Each zone of a crystal growth furnace is heated by one conductor, wound on a grooved alumina former. Design that conductor.
- Output: 225 W at 32.8 V, in room air, with the conductor at up to 1,220 °C.
- Former: right-hand groove of 2.2 mm pitch and 1.3 mm width, 104.8 mm across its floor and 109 mm across its ribs. There is room for nine turns. Alumina grows by about 8 × 10⁻⁶ per kelvin.
- Connections: two 3 mm rods of a weldable, heat-resistant alloy point radially outward, one above the other, 9.9 mm above and below the coil's middle. They begin 68 mm from the axis.
- Room for the ends: the fibre ring round the former is 111 mm inside. A bay of 50 mm diameter, centred 41 mm from the axis, opens into a 6 mm slit round the rods.
- Coil and rods must be free to grow.
- 24 per furnace, 288 a year.

Power and voltage ask for 32.8² / 225 = 4.8 Ω. FeCrAl wire lasts in air at this heat. With 1.1 mm wire, 3 m between the rods give 1.51 Ω mm²/m × 3 m / 0.95 mm² = 4.8 Ω, and the surface carries 225 W / 104 cm² = 2.2 W/cm².

The wire is wound into the groove at 53 mm radius and lies loose. Hot, it outgrows the alumina by (15 − 8) × 10⁻⁶ × 1,200 × 53 = 0.45 mm in radius. It then still lies 0.5 mm below the tops of the ribs, so turns cannot touch.

Each end leaves the former 30° before its rod, runs straight, bends at 3 mm radius and lies along the rod for 20 mm, where it is welded. About 36 mm stay free on each end and flex as coil and rod grow. Side by side, rod and wire fit the 6 mm slit with 0.4 mm to spare beside the wire.

CAD program (CadQuery, mm):

```python
"""Element."""

import math
import cadquery as cq

WIRE, COIL_R, COIL_TURNS, COIL_PITCH = 1.1, 53, 9, 2.2  # 3 m, 4.77 ohm hot, 225 W at 6.9 A, 2.2 W/cm2
TAIL_ANGLE, TAIL_BEND, LAP_L = 30, 3, 20  # each end leaves the former so early; its free length bends as coil and rod grow, and its tip is welded along the rod
LEAD_D = 3
LEAD_R = 68
LEAD_Z = COIL_TURNS * COIL_PITCH / 2


def element_tail(end):
    """Where the lower (-1) or upper (1) end of the wire leaves the former, its knee, and its tip beside the rod."""
    a, beside = math.radians(TAIL_ANGLE), (LEAD_D + WIRE) / 2
    start = COIL_R * math.cos(a), COIL_R * math.sin(a), LEAD_Z - COIL_PITCH * TAIL_ANGLE / 360
    knee = (COIL_R - beside * math.sin(a)) / math.cos(a), beside, LEAD_Z
    return [cq.Vector(x, -end * y, end * z) for x, y, z in (start, knee, (LEAD_R + LAP_L, beside, LEAD_Z))]


def bent_wire(start, knee, stop):
    """The edges of two straight runs with a bend at the knee."""
    before, after = (knee - start).normalized(), (stop - knee).normalized()
    setback = TAIL_BEND * math.tan(before.getAngle(after) / 2)
    p, q = knee - before * setback, knee + after * setback
    return [cq.Edge.makeLine(start, p), cq.Edge.makeTangentArc(p, before, q), cq.Edge.makeLine(q, stop)]


lower, upper = element_tail(-1), element_tail(1)
low = lower[0].z
coil = cq.Wire.makeHelix(COIL_PITCH, -2 * low, COIL_R, cq.Vector(0, 0, low)).rotate(
    cq.Vector(0, 0, 0), cq.Vector(0, 0, 1), TAIL_ANGLE
)
path = cq.Wire.assembleEdges([*bent_wire(*reversed(lower)), *coil.Edges(), *bent_wire(*upper)])

result = (
    cq.Workplane(cq.Plane(lower[-1], (0, 1, 0), (-1, 0, 0)))
    .circle(WIRE / 2)
    .sweep(path, transition="transformed")
)
```
